- Closes the end of a track's bed and takes the bolted end plate with its buffers.
- Datum: middle of the flange's lower edge.
- Two beams butt against it: 100 mm wide, middles at 175 mm to either side, from 10 to 150 mm up.
- End plate: 550 mm wide, 20 mm thick, with four M12 screws at 250 mm to either side, 40 and 120 mm up. They reach 17.5 mm past it.
- Floor tray: rests 55 mm up, with M5 screws 100 mm to either side. Coolant leaves it by a slot 160 mm wide.
- The drive passes between the beams above the tray; keep that space open.
- Load: the carriage pushes the end plate outward with 6.8 kN, 211 mm up.
- 40 needed a year.

The push tries to tip the end plate about its lower edge: 6.8 × 0.211 = 1.43 kN m. The upper screws then pull with about 5.4 kN each, light for M12. What the flange must offer is thread depth and a weld face for the beams.

It is plasma-cut from 20 mm S235, which gives the 17.5 mm of screw its full engagement. At 550 mm wide it stands 50 mm past each beam, so the M12 holes lie beside the tubes and can be tapped right through after welding.

The top is cut away over 250 mm, down to tray level, to let the drive pass. A second cut, 160 mm wide and 20 mm deeper, lets coolant drop through the tray's slot. That leaves a 35 mm web to join the two sides. The M5 holes for the tray are blind, in the middle of the plate's edge.

The part in CadQuery (millimetres):

```python
"""End flange."""

import cadquery as cq

PITCH = {5: 0.8, 6: 1, 8: 1.25, 10: 1.5, 12: 1.75, 16: 2}
CORE = {5: 4.2, 6: 5, 8: 6.8, 10: 8.5, 12: 10.2, 16: 14}
RUN_OUT = 4  # pitches drilled below a blind thread
POINT = 0.3  # of a twist drill, in diameters
BEAM_W = 100
BEAM_H = 140
BEAM_X, BEAM_Z = 175, 795  # middle, underside
BED_OUT, BED_IN, BEAM_TOP = BEAM_X + BEAM_W / 2, BEAM_X - BEAM_W / 2, BEAM_Z + BEAM_H
FLANGE_W, FLANGE_T, FLANGE_Z = 550, 20, 785
FLOOR_Z = 840  # the trays lie here
DRAIN_W, DRAIN_Z = 160, 820
PLATE_R = 6  # corners of the torch-cut plates
END_BOLT_X, END_BOLT_Z = 250, (825, 905)
TRAY_SCREW_X = 100


def blind_thread(d, depth):
    core_depth = depth + RUN_OUT * PITCH[d]
    return (
        cq.Workplane("XY")
        .polyline([
            (0, 0),
            (d / 2, 0),
            (d / 2, -depth),
            (CORE[d] / 2, -depth),
            (CORE[d] / 2, -core_depth),
            (0, -core_depth - POINT * CORE[d]),
        ])
        .close()
        .revolve(360, (0, 0), (0, 1))
    )


FLANGE_THREAD = 10
END_BOLTS = [(a * END_BOLT_X, z) for a in (-1, 1) for z in END_BOLT_Z]


def on_plate(points):
    """Places across the track, as (x, height), on a flange or end plate that lies flat."""
    return [(x, z - FLANGE_Z) for x, z in points]


def flange():
    plate = cq.Workplane("XY").box(FLANGE_W, BEAM_TOP - FLANGE_Z, FLANGE_T, centered=(True, False, False))
    for width, z in ((2 * BED_IN, FLOOR_Z), (DRAIN_W, DRAIN_Z)):
        plate = plate.cut(
            cq.Workplane("XY", origin=(0, z - FLANGE_Z, 0))
            .box(width, BEAM_H, FLANGE_T, centered=(True, False, False))
        )
    plate = (
        plate.edges("|Z")
        .filter(lambda e: abs(e.Center().x) > BED_OUT or abs(e.Center().y - DRAIN_Z + FLANGE_Z) < 1)
        .fillet(PLATE_R)
    )
    for a in (-1, 1):
        plate = plate.cut(
            blind_thread(5, FLANGE_THREAD).translate((a * TRAY_SCREW_X, FLOOR_Z - FLANGE_Z, FLANGE_T / 2))
        )
    return plate


result = (
    flange()
    .faces(">Z")
    .workplane(origin=(0, 0, FLANGE_T))
    .pushPoints(on_plate(END_BOLTS))
    .hole(12)
)
```
